An awning's canopy hangs from a rail on the vehicle's wall, and this part joins the two so that they slide together from the end. The rail has an 8.6 mm bore with a 4.4 mm mouth, in a round wall of 5.8 mm outer radius. A 2.9 mm hole enters that bore from above, 2,570 mm either side of the middle. The canopy's edge is a 7.5 mm bead with a 1 mm flap, 5,120 mm long, and is fed in from one end. Neither joint may creep sideways on the road. The cloth pulls outward with up to 800 N over its length, in all weathers. 4,000 are needed a year.

One constant section does the whole job, so it is extruded in 6063-T6, sawn to 5,160 mm, drilled and painted.

Its inner edge is a 7.5 mm bead, which overlaps each lip of the rail's mouth by 1.55 mm. The bead is hollow and open through a 3 mm slit, so the die needs no closed core. A 2 mm web leads to a slot like the rail's, 8.6 mm with a 4.4 mm mouth. Its centre lies 13 mm from the bead's, which leaves 1.4 mm between the two round walls when the bead is centred in the rail.

The strip runs 20 mm past the canopy at each end. Screws in 2.9 mm holes at 2,562 mm stand just outside the canopy's bead and stop it. Holes through the strip's own bead at 2,570 mm line up with the rail's. The slot's ends are flared to 11 mm to lead the canopy in.

CAD program (CadQuery, mm):

```python
"""Connector strip."""

import cadquery as cq

CANOPY_W = 5120
BEAD_D = 7.5
HEM_BORE = 8.6
HEM_MOUTH = 4.4
STRIP_SCREW = CANOPY_W / 2 + 2
RAIL_WALL = 1.5
RAIL_PILOT = 2.9
STRIP_L, STRIP_REACH, STRIP_SLIT, STRIP_FLARE, STRIP_PULL = CANOPY_W + 40, 13, 3, 11, 0.5
RAIL_LOCK = STRIP_L / 2 - 10  # a screw at each end goes through the rail into the strip's bead
SIDES = (1, -1)

strip_section = (
    cq.Sketch()
    .circle(BEAD_D / 2)
    .push([(-STRIP_REACH / 2, 0)])
    .rect(STRIP_REACH, 2)
    .reset()
    .circle(BEAD_D / 2 - RAIL_WALL, mode="s")
    .push([(BEAD_D / 2, 0)])
    .rect(BEAD_D, STRIP_SLIT, mode="s")
    .reset()
    .push([(-STRIP_REACH, 0)])
    .circle(HEM_BORE / 2 + RAIL_WALL)
    .circle(HEM_BORE / 2, mode="s")
    .reset()
    .push([(-STRIP_REACH - HEM_BORE / 2, 0)])
    .rect(HEM_BORE, HEM_MOUTH, mode="s")
    .reset()
    .clean()
)

screw_holes = (
    cq.Workplane("XY", origin=(0, 0, HEM_BORE / 2 + RAIL_WALL))
    .pushPoints([(s * STRIP_SCREW, -STRIP_REACH) for s in SIDES])
    .circle(RAIL_PILOT / 2)
    .extrude(-4)
)
lock_holes = (
    cq.Workplane("XY", origin=(0, 0, BEAD_D / 2))
    .pushPoints([(s * RAIL_LOCK, STRIP_PULL) for s in SIDES])
    .circle(RAIL_PILOT / 2)
    .extrude(-BEAD_D)
)

strip = (
    cq.Workplane("YZ")
    .placeSketch(strip_section)
    .extrude(STRIP_L / 2, both=True)
    .cut(screw_holes)
    .cut(lock_holes)
)
for s in SIDES:
    flare = cq.Solid.makeCone(
        STRIP_FLARE / 2, 0, STRIP_FLARE / 2,
        pnt=cq.Vector(s * STRIP_L / 2, -STRIP_REACH, 0),
        dir=cq.Vector(-s, 0, 0),
    )
    strip = strip.cut(cq.Workplane(obj=flare))  # leads the canopy's bead in

result = strip
```
